The arm joins a steriliser's lid and its cover to the hinge, where the lid's weight pulls with about 21 N·m and a hand may add 60 N, 475 mm in front. From the hinge axis, it turns on an 11.9 mm shaft outside a fixed bracket 138 mm wide, in bushes 14 mm across with 1 mm flanges; balance springs push with 570 N on an 11.9 mm cross rod 26.5 mm behind and 34 mm above; the lid's hub, with three M6 threads on an 18 mm radius, has its top 260 mm in front and 86.5 mm above; and the cover's floor plate lies 57 mm above, with M4 studs 90 mm to either side, 90 and 434 mm in front. The lid must be adjustable by 1 mm each way on the hub, a display hangs 120 mm above the axis, the air is damp, and 1,500 are needed yearly.

One bent channel can do all these jobs, so I laser-cut and bend the arm from 3 mm 304 stainless, which needs no paint in the damp.

The channel is 147 mm wide and 464 mm long, with sides 21.5 mm deep. At the rear the sides run down as cheeks to the hinge. Their inner faces are 141 mm apart, which leaves 0.5 mm beside each bush flange. The rod's holes are in the same cheeks, so the springs' push goes straight into them.

Four feet, bent outward from the sides, stand on the floor plate at its studs.

Two windows of 96 × 130 mm take out 0.6 kg that the springs would otherwise have to balance. Beside the rear one the section modulus is about 690 mm³. Weight and hand, 21 + 60 × 0.475 = 50 N·m at the hinge, bend it at under 72 MPa.

Three 8 mm holes for M6 screws let the lid shift 1 mm each way.

The part in FreeCAD (millimetres):

```python
"""Lid arm. A channel over the lid: its feet carry the liner, which is the cover's floor plate, and its cheeks reach
down to the hinge.

Drawn with the lid shut and its front toward -y: x = y = 0 is the hub's middle and z = 0 the liner's underside, so the
hinge axis lies at y = 260, z = -54.
"""

import math
import FreeCAD as App
import Part
from FreeCAD import Vector

CLEAR_4 = 4.5
LINER_Z = 965
LINER_T = 3
HINGE_Y = 260
HINGE_Z = 911
SKIRT_R = 164
KNUCKLE_Z = 937
LID_KNUCKLE = 15
CROWN_R = 450
LID_T = 4
CROWN_CENTRE = KNUCKLE_Z - LINER_Z - math.sqrt((CROWN_R - LID_KNUCKLE) ** 2 - (SKIRT_R - LID_KNUCKLE) ** 2)
HUB_D = 60
HUB_H = 16
HUB_RIM = 3
HUB_BOLT_R = 18
HUB_Z = CROWN_CENTRE + math.sqrt((CROWN_R + LID_T) ** 2 - (HUB_D / 2 - HUB_RIM) ** 2)
ARM_T = 3
ARM_X = 73.5
ARM_FRONT = -192
ARM_REAR = 272
ARM_TOP = HUB_Z + HUB_H + ARM_T
ARM_STUDS = [(x, y) for y in (-174, 170) for x in (-90, 90)]
SHAFT_D = 12
SPRING_WIRE = 5
SPRING_R = 18
ROD = Vector(0, SPRING_R + (SPRING_WIRE + SHAFT_D) / 2, 34)  # from the hinge, lid shut
SETTING_HOLE = 8
UP, DOWN = Vector(0, 0, 1), Vector(0, 0, -1)
TO_RIGHT = Vector(1, 0, 0)


def holes(d, depth, points, way=UP):
    return [Part.makeCylinder(d / 2, depth, Vector(*p), way) for p in points]


def outline(corners, radius):
    """A polygon with round corners: one radius for all, or one for each."""
    radii = radius if isinstance(radius, list) else [radius] * len(corners)
    bends = []
    for i, (corner, r) in enumerate(zip(corners, radii)):
        if not r:
            bends.append((corner,))
            continue
        back = (corners[i - 1] - corner).normalize()
        ahead = (corners[(i + 1) % len(corners)] - corner).normalize()
        half = back.getAngle(ahead) / 2
        reach = r / math.tan(half)
        middle = corner + (back + ahead).normalize() * (r / math.sin(half) - r)
        bends.append((corner + back * reach, middle, corner + ahead * reach))
    edges = []
    for bend, following in zip(bends, bends[1:] + bends[:1]):
        if len(bend) == 3:
            edges.append(Part.Arc(*bend).toShape())
        edges.append(Part.LineSegment(bend[-1], following[0]).toShape())
    return Part.Face(Part.Wire(edges))


def panel_shape(width, height, radius, centre):
    x, y, z = centre
    w, h = width / 2, height / 2
    return outline([Vector(x - w, y - h, z), Vector(x + w, y - h, z), Vector(x + w, y + h, z), Vector(x - w, y + h, z)],
                   radius)


def folded(corners, t, span):
    """Sheet with square bends, drawn in x and z and running along y over span: the metal lies to the left of the line
    through corners; the inner radius is t."""
    near = [Vector(x, span[0], z) for x, z in corners]
    steps = [(b - a).normalize() for a, b in zip(near, near[1:])]
    lefts = [Vector(), *[Vector(-step.z, 0, step.x) * t for step in steps], Vector()]
    far = [point + before + after for point, before, after in zip(near, lefts, lefts[1:])]
    radii = [t + t * (a.cross(b).y < 0) for a, b in zip(steps, steps[1:])]
    facing = [3 * t - r for r in radii]
    shape = outline(near + far[::-1], [0, *radii, 0, 0, *facing[::-1], 0])
    return shape.extrude(Vector(0, span[1] - span[0], 0))


HUB_BOLTS = [(HUB_BOLT_R * math.cos(math.radians(a)), HUB_BOLT_R * math.sin(math.radians(a))) for a in (90, 210, 330)]

y, z, inner = HINGE_Y, HINGE_Z - LINER_Z, ARM_X - ARM_T
cheek = outline([Vector(0, *p) for p in [
    (205, 20), (205, -6), (y - 14, -6), (y - 14, z - 14), (y + 12, z - 14), (y + 41, z + 28), (y + 41, -3),
    (ARM_REAR, -3), (ARM_REAR, 20)]], [0, 4, 3, 10, 10, 10, 8, 2, 0])

channel = folded([(ARM_X, 14), (ARM_X, ARM_TOP), (-ARM_X, ARM_TOP), (-ARM_X, 14)], ARM_T, (ARM_FRONT, ARM_REAR))
sheets = []
for side in (-ARM_X, inner):
    sheets.append(cheek.translated(Vector(side, 0, 0)).extrude(Vector(ARM_T, 0, 0)))
for x, foot in ARM_STUDS:
    corners = [(math.copysign(inner, x), 20), (math.copysign(inner, x), LINER_T), (x * 1.1, LINER_T)]
    sheets.append(folded(corners if x > 0 else corners[::-1], ARM_T, (foot - 18, foot + 18)))
arm = channel.multiFuse(sheets).removeSplitter()

cuts = []
for window in (-110, 150):
    cuts.append(panel_shape(96, 130, 15, (0, window, ARM_TOP - ARM_T)).extrude(Vector(0, 0, ARM_T)))
cuts += holes(SETTING_HOLE, ARM_T, [(*p, ARM_TOP) for p in HUB_BOLTS], DOWN)
cuts += holes(CLEAR_4, ARM_T, [(*p, LINER_T) for p in ARM_STUDS])
cuts += holes(SHAFT_D + 2, 2 * ARM_X, [(-ARM_X, y, z)], TO_RIGHT)
cuts += holes(SHAFT_D, 2 * ARM_X, [ROD + Vector(-ARM_X, y, z)], TO_RIGHT)

result = arm.cut(cuts)
Part.show(result)
```
